Centre piece of a two-blade tail rotor on a model helicopter. It turns at 8,870 rpm and lets each blade grip swivel for pitch.

Datum: where the shaft axis crosses the blade axis.

- Shaft: 5 mm, with a flat 0.4 mm deep. Peak torque about 0.6 N m.
- On each side, along the blade axis, sit 5 mm bore parts: a bearing from 6.5 to 10.5 mm, a thrust bearing from 12 to 16 mm, a shim, and a second bearing from 16.5 to 20.5 mm.
- An M3 screw and washer close each stack. They must tighten fully and still leave the grip about 0.1 mm of end float.
- The inner bearing may be touched on its inner ring only, within 6.6 mm diameter.
- Each grip with its blade pulls outward with an estimated 900 N.
- 1,500 a year.

The bearings leave only 5 mm for each stub, and an M3 thread has to go inside it. What remains is π/4 × (5² − 3²) = 12.6 mm², which 900 N loads to 72 MPa. The blades' forces also bend the stub, so I choose 42CrMo4, which has a wide margin.

The hub is turned from bar. The second stub is cut while the middle is held, so the two run in line. The middle is 11 mm across, with a 5.02 mm cross bore for the shaft. An M3 set screw bears on the shaft's flat and carries the torque.

A neck of 6.4 mm ends at 6.5 mm from the centre and forms the shoulder for the inner bearing. Each stub ends at 20.6 mm, 0.1 mm beyond the outer bearing. The end screw's washer seats on the steel, so the grip keeps its float however tight the screw is.

The model, in CadQuery:

```python
"""Tail hub."""

import cadquery as cq

PITCH = {2: 0.4, 2.5: 0.45, 3: 0.5, 4: 0.7, 5: 0.8}
TAIL_GRIP_BEARING = (5, 10, 4)  # MR105
TAIL_SHAFT = (5, -16, 68)
TAIL_HUB_D = 11
TAIL_FLOAT = 0.1
TAIL_GRIP_X = (6.5, 12, 16.5, 26, 36)  # inner bearing, thrust bearing, outer bearing, root of the fork, blade bolt


def tap_drill(d):
    return round(d - PITCH[d], 2)


def turned(profile):
    """Revolves (radius, x) corners about the x axis."""
    return cq.Workplane("YX").polyline(profile).close().revolve(360, (0, 0, 0), (0, 1, 0))


def tapped(end, d, depth):
    """A blind thread from x = end toward the middle, drilled three pitches deeper."""
    drill = tap_drill(d)
    bottom = end - depth - 3 * PITCH[d]
    return turned([
        (0, end),
        (d / 2, end),
        (d / 2, end - depth),
        (drill / 2, end - depth),
        (drill / 2, bottom),
        (0, bottom - 0.3 * drill),
    ])


STUB_END, STUB_TAP = TAIL_GRIP_X[2] + TAIL_GRIP_BEARING[2] + TAIL_FLOAT, 8.5  # the screw seats on the stub, and leaves the grip free
TAIL_HUB_HALF = [
    (TAIL_HUB_D / 2, 4),
    (TAIL_HUB_D / 2 - 1.5, 5.5),
    (3.2, 5.5),
    (3.2, TAIL_GRIP_X[0]),
    (TAIL_GRIP_BEARING[0] / 2, TAIL_GRIP_X[0]),
    (TAIL_GRIP_BEARING[0] / 2, STUB_END),
    (0, STUB_END),
]

shaft_bore = cq.Workplane("XY").circle(TAIL_SHAFT[0] / 2 + 0.01).extrude(TAIL_HUB_D, both=True)
screw_hole = cq.Workplane("XZ").circle(3 / 2).extrude(-TAIL_HUB_D)  # tapped M3
stub_thread = tapped(STUB_END, 3, STUB_TAP)

hub = (
    turned([*TAIL_HUB_HALF, *((r, -x) for r, x in TAIL_HUB_HALF[::-1])])
    .cut(shaft_bore)
    .cut(screw_hole)
    .cut(stub_thread)
    .cut(stub_thread.mirror("YZ"))
)

result = hub
```
